Students will break landing legs, so each leg needs a bracket that unscrews from the motor pod without opening it.

Datum: motor axis on arm axis, x outward, z up. The pod's flat keel is at z = -10.5, with two 3.2 mm pegs, 1.2 mm long, at x = -43 and -31; their distance scatters by ±0.24 mm. Behind x = -21 the pod is a rounded sleeve, 24 mm wide. M3 screws come down through it at x = -51.5 and -25.5, y = ±12, and leave its ears at z = -6. Below each ear the sleeve is cut away in a round recess, 8.6 mm across, so that a boss can reach the ear. Two more M3 go up into metal threads in the keel at x = 5, y = ±11.5, and must keep their tension.

The leg is a 10 mm tube that leans outward by 9.5°. Its axis crosses the arm's at x = 1, and its top is 12.5 mm down from there. On the ground, 257 mm below the arm, the foot may meet 47 N upward and 25 N sideways. Make 400 a year.

The leg's lean against a level pod makes an awkward block to mill and an easy one to sinter, so this is PA12.

Across the leg the foot's loads add up to 25 cos 9.5° + 47 sin 9.5° = 32 N. At the socket's mouth, 227 mm up the leg, that is 7.3 N m. The mouth is 15 mm square with cut corners. If the nylon alone carried the moment, it would see 23 MPa, against about 45. The tube goes 21.5 mm deep into a 10.2 mm bore, which leaves 0.1 mm all round for epoxy.

A cradle follows the sleeve with 0.3 mm of play, and four ears with heat-set inserts catch the screws from above. In front, a sole lies on the keel. Its two screws bear on 3 mm aluminium limiters that stand on the keel's threads, so creep can't slacken them, and their heads are sunk.

The peg at x = -31 has a round 3.4 mm hole. The other has a 4 x 3.4 mm slot along x, which absorbs the scatter.

The model, in CadQuery:

```python
"""Leg bracket. Cradle under the pod, set on the pod's two pegs, with the splayed socket for the leg."""

import cadquery as cq

M3 = 3
CLEAR_M3 = 3.4
INSERT_L, INSERT_WALL = 4, 0.5
LIMITER_D = 4.5
LIMITER_HEAD_D = 7
LIMITER_L = 3
PILOT_SLOT = (4, CLEAR_M3)  # of each pair of pegs one stands in a round hole, the other in a slot that points at it
LEAD_IN = 0.5
POD_TAIL = -58
HOOD_ROWS = ((-58, 10.4, 10.2), (-52, 11.4, 11.2), (-44, 12, 12.2), (-31, 12, 12.6), (-23, 11.6, 12), (-17, 10.6, 9.6))  # x, half width, height
KEEL_Z = -10.5
BOWL_TAIL = -21
BOWL_PLAN = ((-8, 0.92), (4, 1))  # x, share of the half width
BOWL_NOSE = ((0.58, 0.9), (0.88, 0.54))  # shares of nose and half width
EAR_X, EAR_Y, EAR_D, EAR_FOOT = (-51.5, -25.5), 12, 8, -6
BOSS_D = 7.6
RIB_D = 3.4
CRADLE_RIB = (11.2, -10)
LEG_D = 10
LEG_SPLAY = 9.5
LEG_X = 1
LEG_TOP = 12.5
CRADLE_W, CRADLE_Z, CRADLE_R, CRADLE_EAR_Z, PRINT_PLAY = 23, -14.5, 3.5, -12, 0.3
SOLE_Z, SOLE_NOSE, SOLE_HALF_W, SOLE_TAIL = -17, 17.5, 13, (-24, -36)
KEEL_SCREW = (5, 11.5)
KEEL_SEAT_Z = KEEL_Z - LIMITER_L
KEEL_PILOTS = ((-43, 0), (-31, 0))
SOCKET_ROWS = ((13.5, -22, 7.5, 18, 2), (19.5, -15, 7.5, 16.5, 2.2), (27, -8.5, 7.5, 15.5, 2.6), (34, -7.5, 7.5, 15, 3.6))
BOND_LINE = 0.1  # epoxy round the leg
FAR = 100


def pair(x, y):
    return [(x, y), (x, -y)]


def rods(d, z0, z1, at=((0, 0),), on="XY"):
    """Bosses or holes from z0 to z1 along a plane's normal."""
    return cq.Workplane(on).workplane(offset=min(z0, z1)).pushPoints(at).circle(d / 2).extrude(abs(z1 - z0))


EARS = [ear for x in EAR_X for ear in pair(x, EAR_Y)]
KEEL_SCREWS = pair(*KEEL_SCREW)
LEG = cq.Plane(cq.Location((LEG_X, 0, 0), (0, 1, 0), -LEG_SPLAY))  # z runs up the leg


def pod_barrel(rows):
    """The pod's sleeve round the arm, through elliptical sections."""
    sections = [cq.Workplane("YZ", origin=(x, 0, 0)).ellipse(half_width, height).val() for x, half_width, height in rows]
    return cq.Workplane(obj=cq.Solid.makeLoft(sections))


def pod_plan(z, nose, half_width, tail=BOWL_TAIL):
    """The egg-shaped plan of the pod under the motor."""
    side = [(tail, half_width * 2 / 3), *[(x, share * half_width) for x, share in BOWL_PLAN], *[(u * nose, v * half_width) for u, v in BOWL_NOSE]]
    points = [*side, (nose, 0), *[(x, -y) for x, y in reversed(side)]]
    return cq.Workplane("XY", origin=(0, 0, z)).spline(points).close().val()


def belly(grow=0):
    return pod_barrel([(x - grow * (x == POD_TAIL), half_width + grow, min(height, -KEEL_Z - 0.3) + grow) for x, half_width, height in HOOD_ROWS])


def side_ribs(y, z):
    return [(y, z), (-y, z)]


cradle = (
    cq.Workplane("YZ", origin=(POD_TAIL, 0, 0))
    .rect(CRADLE_W, -2 * CRADLE_Z)
    .extrude(BOWL_TAIL - PRINT_PLAY - POD_TAIL)
    .edges("|X")
    .fillet(CRADLE_R)
    .cut(cq.Workplane("XY", origin=(0, 0, EAR_FOOT - PRINT_PLAY)).rect(2 * FAR, 2 * FAR).extrude(FAR))
    .union(rods(RIB_D, *EAR_X, side_ribs(*CRADLE_RIB), on="YZ"))
    .cut(belly(PRINT_PLAY))
)

sole = cq.Workplane(
    obj=cq.Solid.makeLoft(
        [
            pod_plan(SOLE_Z, SOLE_NOSE - 2, SOLE_HALF_W - 1.5, SOLE_TAIL[0]),
            pod_plan(KEEL_Z, SOLE_NOSE + 1.5, SOLE_HALF_W + 1, SOLE_TAIL[1]),
        ]
    )
)

sections = [
    cq.Sketch().rect(outer - inner, width).vertices().chamfer(facet).moved(cq.Location(((inner + outer) / 2, 0, -depth)))
    for depth, inner, outer, width, facet in SOCKET_ROWS
]
socket = cq.Workplane(LEG).placeSketch(*sections).loft(ruled=True)

ears = rods(EAR_D, CRADLE_EAR_Z, EAR_FOOT, EARS).faces(">Z").edges().chamfer(LEAD_IN)

pilots = (
    cq.Workplane("XY")
    .pushPoints(KEEL_PILOTS[:1])
    .slot2D(*PILOT_SLOT)
    .extrude(-FAR)
    .union(rods(CLEAR_M3, -FAR, 0, KEEL_PILOTS[1:]))
)

leg_bore_d = LEG_D + 2 * BOND_LINE
leg_mouth = cq.Solid.makeCone(
    leg_bore_d / 2 + LEAD_IN, leg_bore_d / 2 - LEAD_IN, 2 * LEAD_IN, cq.Vector(0, 0, -SOCKET_ROWS[-1][0])
).moved(LEG.location)

result = (
    cradle.union(sole)
    .union(socket)
    .union(ears)
    # seats for heat-set inserts, with room for the screw's tip
    .cut(rods(M3 + 2 * INSERT_WALL, EAR_FOOT - INSERT_L, EAR_FOOT, EARS))
    .cut(rods(M3 + 0.2, CRADLE_Z, EAR_FOOT, EARS))
    .cut(pilots)
    .union(rods(BOSS_D, KEEL_SEAT_Z, KEEL_Z, KEEL_SCREWS))
    .cut(rods(LIMITER_HEAD_D + PRINT_PLAY, -FAR, KEEL_SEAT_Z, KEEL_SCREWS))
    .cut(rods(LIMITER_D, KEEL_SEAT_Z, KEEL_Z, KEEL_SCREWS))
    .cut(rods(leg_bore_d, -FAR, -LEG_TOP, on=LEG))
    .cut(cq.Workplane(obj=leg_mouth))
)
```
